- Function: joins a sensor boom to the nose of an underwater vehicle, with one dry space running through both.
- Datum: the nose's front face. Forward is positive.
- Nose: face 112 across, bore 64, six M5 threads on radius 39, evenly spaced from port.
- Boom: 56 across, its shoulder at +20. Its spigot is 44 across and 16 long, has a 2.5 O-ring, and ends in four M5 threads on radius 15, at 45° to the upright.
- Three 3 mm cables pass from boom to nose.
- A fairing covers the joint: inside radius 52 at +8, 48 at +18, 37 at +42.
- Loads: boom and instruments, 5 kg with their centre at +246, on deck; sea pressure of 3.1 MPa all round.
- Quantity: five a year.

The boom's threads are in the end of its spigot, so its screws must come from behind. That is why this is a loose flange: it is screwed to the boom first, on the bench, and then to the nose from the front.

Everything is round, so it is turned from 6061 in two chuckings and drilled in a jig. A spigot 12 long with its own 2.5 O-ring enters the nose. The six outer screws lie outside that ring, and the four inner ones lie in the dry, so no screw needs a seal.

The flange is 96 across and 8 thick, and clears the fairing. The neck is 56 across, like the boom, with a 44 socket. The socket is 0.3 deeper than the spigot, so that only the shoulder seats and sets the boom straight.

Weight hardly matters: 12 N m on the neck's 10,700 mm³ is about 1 MPa. The sea presses the boom home with π × 22² × 3.1 = 4.7 kN. A 20 mm bore passes the cables.

The model, in build123d:

```python
"""Nose flange. x runs forward, with the nose's front face (the brief's datum) at x = 770; y points to port, z up."""

from collections import namedtuple
from math import cos, radians, sin, sqrt
from build123d import *

X, Y, Z = Vector(1, 0, 0), Vector(0, 1, 0), Vector(0, 0, 1)
FIT = 0.04  # comes off the radius of a turned spigot
TIP_GAP = 0.3  # at the boom's root only the shoulder seats, and the spigot's tip stands so far off
GLAND = 2
GROOVE = 3.4
LEAD = (0.8, 2.2)
FRONT_X = 770
NOSE_BORE = 32
FLANGE_R, FLANGE_THICK, FLANGE_SPIGOT, FLANGE_BOLT_R = 48, 8, 12, 39
BOOM_FROM = 790
BOOM_R = 28
BOOM_BORE = 10
BOOM_SPIGOT_R = 22
BOOM_SPIGOT = 16
BOOM_BOLT_R = 15


def at(point, z_dir=Z, x_dir=None):
    z_dir = Vector(z_dir)
    return Location(Plane(Vector(point), x_dir=x_dir or (Y if abs(z_dir.Y) < 0.9 else X).cross(z_dir), z_dir=z_dir))


def radial(angle):
    """The way out from the hull's axis; 0 is port, 90 is up."""
    return Vector(0, cos(radians(angle)), sin(radians(angle)))


def around(count, first=0):
    return [first + 360 * k / count for k in range(count)]


def outline(points, plane=Plane.XY):
    """A face through points; a third number is the radius of the arc that leads to its point, positive if it turns right."""
    edges = []
    for a, b in zip(points[-1:] + points[:-1], points):
        p, q = Vector(*a[:2]), Vector(*b[:2])
        if len(b) > 2:
            rise = abs(b[2]) - sqrt(b[2] ** 2 - (q - p).length ** 2 / 4)
            edges.append(Edge.make_three_point_arc(p, (p + q) / 2 + Z.cross(q - p).normalized() * (rise if b[2] > 0 else -rise), q))
        elif (q - p).length > 1e-6:
            edges.append(Edge.make_line(p, q))
    return Face(Wire(edges)).moved(plane.location)


def turn(profile, axis=Axis.X, mode=Mode.ADD):
    """Revolves a profile of (place along the axis, radius)."""
    revolve(outline(profile, Plane.XY if axis == Axis.X else Plane.ZX), axis, mode=mode)


def spigot(shoulder, long, r, root=None, wide=GROOVE, fit=FIT, tip=3, relief=0):
    """The profile from a shoulder to the tip of a spigot for a bore of radius r, with its O-ring groove and lead-in, and a step that fills the bore's relief."""
    way, end, root = (1 if long > 0 else -1), shoulder + long, root or r - GLAND
    near, far, step = end - way * (tip + wide), end - way * tip, shoulder + way * (relief - 0.2)
    foot = [(shoulder, r + LEAD[0] - fit), (step, r + LEAD[0] - fit), (step, r - fit)] if relief else [(shoulder, r - fit)]
    return [*foot, (near, r - fit), (near, root), (far, root), (far, r - fit), (end - way * 1.2, r - fit), (end, r - fit - 0.7)]


def mouth(face, way, r, lead=LEAD, relief=0):
    """The lead-in of a sealing bore that runs from face along way; it begins behind the relief, if there is one."""
    wide = r + lead[0]
    return [(face, wide + 0.4), (face + 0.4 * way, wide)] * bool(relief) + [(face + relief * way, wide), (face + (relief + lead[1]) * way, r)]


CLEAR = {3: 3.4, 4: 4.5, 5: 5.5, 6: 6.6, 8: 8.4}
Bore = namedtuple("Bore", "at along d depth tap tap_depth sink ream pitch", defaults=(0, 0, 0, 0, 0))  # a drilled hole; along points into the work; pitch: if not the usual one


def plain(point, along, d, depth, sink=0):
    return Bore(Vector(point), Vector(along), d, depth, sink=sink)


def drill(holes):
    """Cuts holes with their drill points, threads and countersinks."""
    tools = []
    for h in holes:
        r, top = (h.ream or h.d) / 2, (h.tap or h.ream or h.d) / 2
        lip = [(-1, h.sink / 2 + 1), (h.sink / 2 - top, top)] if h.sink else [(-1, top)]
        thread = [(h.tap_depth, top), (h.tap_depth, r)] if h.tap else []
        section = outline([(-1, 0), *lip, *thread, (h.depth, r), (h.depth + 0.6 * r, 0)], Plane.ZX)
        tools.append(Solid.revolve(section, 360, Axis.Z).moved(at(h.at, h.along)))
    add(tools, mode=Mode.SUBTRACT)


FLANGE_BOLTS = [radial(a) * FLANGE_BOLT_R for a in around(6)]
BOOM_BOLTS = [radial(a) * BOOM_BOLT_R for a in around(4, 45)]
FLANGE_FLOOR = BOOM_FROM - BOOM_SPIGOT - TIP_GAP
NOSE_FLANGE = [*spigot(FRONT_X, -FLANGE_SPIGOT, NOSE_BORE)[::-1], (FRONT_X, FLANGE_R), (FRONT_X + FLANGE_THICK - 1, FLANGE_R), (FRONT_X + FLANGE_THICK, FLANGE_R - 1), (FRONT_X + FLANGE_THICK, BOOM_R),
               (BOOM_FROM, BOOM_R), *mouth(BOOM_FROM, -1, BOOM_SPIGOT_R), (FLANGE_FLOOR, BOOM_SPIGOT_R), (FLANGE_FLOOR, BOOM_BORE), (FRONT_X - FLANGE_SPIGOT, BOOM_BORE)]
FLANGE_HOLES = [plain(X * (FRONT_X + FLANGE_THICK) + p, -X, CLEAR[5], FLANGE_THICK + 1) for p in FLANGE_BOLTS] + [plain(X * FLANGE_FLOOR + p, -X, CLEAR[5], 17) for p in BOOM_BOLTS]

with BuildPart() as flange:
    turn(NOSE_FLANGE)
    drill(FLANGE_HOLES)

result = flange.part
```
